Cover the base of an oil tester, 246 x 398 mm over its panels, so that spilt oil and solvent run off outside; a plate beneath locates what stands on it. From the front left corner, these pass through: at (184, 144) a 56 mm pilot and three M3 screws on a 72 circle, from 15°; at (62, 144) a motor 54.5 across corners, with M6 screws at x 58/104, y 90/198 and 5 mm dowels at x 26/104, y 144; M4 screws at x 50, y 26/54; M3 at (220, 56) and x 128.7/236.3, y 315/367; and cables, in 14 mm bores at (81, 60) and x 152/182/212, y 297, and in bushes 14 mm outside at x 82, y 94/194. A circuit board stands on M3 points at x 142/222, y 314/390; the side panels have M3 nuts at y 53/345, 8.5 below the top; the front and rear panels end 1 mm below the deck's underside, where a foam strip 8 mm wide and 1.5 thick, glued under each end of the deck, shuts the gap; a control plate 1.5 mm thick lies on the front panel from x 5 to 109; 120 a year.

Solvent and wiping would wear a painted top, so the deck is polished 304 stainless, 1.5 mm thick, laser-cut and folded.

To carry spills outside, the long edges fold down 16.5 mm over the side panels, and the ends run 2 mm past the front and rear panels, which leaves 0.5 past the control plate. Oil can creep back under so short a lap; the foam strips, squeezed from 1.5 to 1 mm, keep it out. The folded edges take the M3 screws in 3.8 mm holes.

The plate below does all the locating, so the deck must not fight it. Its holes are loose: 57 mm for the 56 mm pilot, 58 for the motor, 6.6 for the 5 mm dowels. Cable holes are 18 mm, which leaves room for a grommet round the 14 mm bore and clears the 14 mm bushes. The board's four points are 4.2 mm holes for clinch standoffs, so no nut is needed underneath. They must be the hardened stainless kind made for stainless sheet: ordinary ones are too soft to clinch into 304.

The model, in CadQuery:

```python
"""Deck."""

import math
import cadquery as cq

SIDES = (-1, 1)


def grid(xs, ys):
    return [(x, y) for x in xs for y in ys]


def square(a, b=None, centre=(0, 0)):
    return [(centre[0] + i * a / 2, centre[1] + j * (b or a) / 2) for i in SIDES for j in SIDES]


def circle(d, count, start=0, centre=(0, 0)):
    turns = [math.radians(start + 360 * k / count) for k in range(count)]
    return [(centre[0] + d / 2 * math.cos(a), centre[1] + d / 2 * math.sin(a)) for a in turns]


def row(first, pitch, count):
    return [first + pitch * k for k in range(count)]


def shifted(points, by):
    return [(x + by[0], y + by[1]) for x, y in points]


CLEAR = {2: 2.4, 3: 3.4, 4: 4.5, 5: 5.5, 6: 6.6}
WIDE_CLEAR = {3: 3.8, 4: 4.8}  # across folds, which stray by 0.3
CLINCH = {3: (4.2, 6.3, 1.5), 4: (5.4, 7.9, 2), 6: (8.7, 11, 4)}  # hole, body, height
WIDTH = 246
DEPTH = 398
BASE_H = 190
PANEL_T = 1.5
COVER_T = 1.2
DECK_FLANGE = 16.5
DECK_LAP = 2
SIDE_SCREW_Y = (-146, 146)
DECK_SCREW_Z = BASE_H - 8.5
DECK_TOP_SCREW = [(220, 56)]
GROMMET_HOLE = 18
GROMMETS_AT = [(81, 60), *grid(row(152, 30, 3), (297,))]
WELL_AT = (184, 144)
RING_HOLES = circle(72, 3, 15)
RING_PILOT_D = 56
COLUMN_AT = (62, 144)
SOLE_HOLES = grid((-4, 42), (-54, 54))
SOLE_DOWELS = [(-36, 0), (42, 0)]
CABLE_HOLES = [(20, -50), (20, 50)]
MOTOR_WELL_D = 58  # the lift motor hangs through deck and datum plate
UPRIGHT_HOLES = grid((50,), (26, 54))
REAR_X = (120, 245)
RAIL_W = 15
RAIL_SCREW_Y = (315, 367)
RAIL_X = (REAR_X[0] + COVER_T + RAIL_W / 2, REAR_X[1] - COVER_T - RAIL_W / 2)
BOARD_INSET = 4
THERMAL_BOARD, THERMAL_BOARD_AT = (88, 84), (182, 352)


def board_holes(size, centre=(0, 0)):
    return square(size[0] - 2 * BOARD_INSET, size[1] - 2 * BOARD_INSET, centre)


# the space between the flanges, with the inner radius of the bends
inside = (
    cq.Workplane("XY", origin=(0, 0, -PANEL_T))
    .moveTo(WIDTH / 2, DEPTH / 2)
    .rect(WIDTH, DEPTH + 2 * DECK_LAP)
    .extrude(-(DECK_FLANGE - PANEL_T))
    .edges("|Y and >Z")
    .fillet(PANEL_T)
)

side_screws = (
    cq.Workplane("YZ", origin=(-PANEL_T, 0, 0))
    .pushPoints([(DEPTH / 2 + y, DECK_SCREW_Z - BASE_H) for y in SIDE_SCREW_Y])
    .circle(WIDE_CLEAR[3] / 2)
    .extrude(WIDTH + 2 * PANEL_T)
)

deck = (
    cq.Workplane("XY")
    .moveTo(WIDTH / 2, DEPTH / 2)
    .rect(WIDTH + 2 * PANEL_T, DEPTH + 2 * DECK_LAP)
    .extrude(-DECK_FLANGE)
    .edges("|Y and >Z")
    .fillet(2 * PANEL_T)
    .cut(inside)
    .cut(side_screws)
)

for points, d in (
    ([WELL_AT], RING_PILOT_D + 1),
    ([COLUMN_AT], MOTOR_WELL_D),
    (shifted(RING_HOLES, WELL_AT) + DECK_TOP_SCREW + grid(RAIL_X, RAIL_SCREW_Y), CLEAR[3]),
    (shifted(SOLE_HOLES + SOLE_DOWELS, COLUMN_AT), CLEAR[6]),
    (shifted(CABLE_HOLES, COLUMN_AT) + GROMMETS_AT, GROMMET_HOLE),
    (UPRIGHT_HOLES, CLEAR[4]),
    (board_holes(THERMAL_BOARD, THERMAL_BOARD_AT), CLINCH[3][0]),
):
    deck = deck.pushPoints(points).hole(d, PANEL_T)

result = deck
```
